Behind a robot's connector panel lies a cast box with wiring and a battery board, which must be kept to IP54. Design the seal between them. Measured from the panel's centre, the box has a machined face of about 290 × 130 mm round an opening of 268 × 104 mm. The steel panel is 286 × 128 × 5 mm, and eight M5 screws at (±40, ±57.5) and (±120, ±57.5) mm draw it down. The panel comes off for service and goes back on. 200 are needed a year.

The seal has to take up small errors of a milled face and a laser-cut plate, and recover after the panel has been off. I choose EPDM sheet, 1.5 mm thick, squeezed by 0.3 mm, a fifth of its thickness.

It follows the panel's outline, with one opening of 268 × 104 mm that matches the box. One large opening does for every connector and keeps the rubber out of the wiring's way. The rim is 12 mm wide along the long sides and 9 mm at the ends. The screws pass through it in 5.5 mm holes, which hold it in place during assembly and leave 2.75 mm of rubber toward the opening. At 200 a year it is cut by laser straight from sheet, so no die has to be paid for.

CAD program (FreeCAD, mm):

```python
"""Panel gasket."""

import FreeCAD as App
import Part
from FreeCAD import Vector

CLEAR = {3: 3.4, 4: 4.5, 5: 5.5, 6: 6.6, 8: 9, 10: 11, 12: 13.5, 16: 18}


def oblong(u0, u1, v0, v1, radius, thickness):
    block = Part.makeBox(u1 - u0, v1 - v0, thickness, Vector(u0, v0, 0))
    upright = [e for e in block.Edges if e.BoundBox.ZLength > thickness / 2]
    return block.makeFillet(radius, upright)


BOX_WIDTH = 292
BOX_BOTTOM = 8
BOX_TOP = 138
BOX_WALL = 13
BOX_MIDDLE = (BOX_BOTTOM + BOX_TOP) / 2
CONNECTOR_SCREWS = [(y, z) for y in (-120, -40, 40, 120) for z in (-57.5, 57.5)]
CONNECTOR_PLATE = (286, 128, 5)
GASKET = 1.5
CONNECTOR_OUTLINE = oblong(-CONNECTOR_PLATE[0] / 2, CONNECTOR_PLATE[0] / 2, -CONNECTOR_PLATE[1] / 2, CONNECTOR_PLATE[1] / 2, 3, GASKET)


def round_holes(offsets, diameter, thickness):
    return [Part.makeCylinder(diameter / 2, thickness, Vector(u, v, 0)) for u, v in offsets]


openings = [
    *round_holes(CONNECTOR_SCREWS, CLEAR[5], GASKET),
    oblong(-BOX_WIDTH / 2 + 12, BOX_WIDTH / 2 - 12, BOX_WALL + BOX_BOTTOM - BOX_MIDDLE, BOX_TOP - BOX_WALL - BOX_MIDDLE, 6, GASKET),
]

result = CONNECTOR_OUTLINE.cut(openings)
Part.show(result)
```
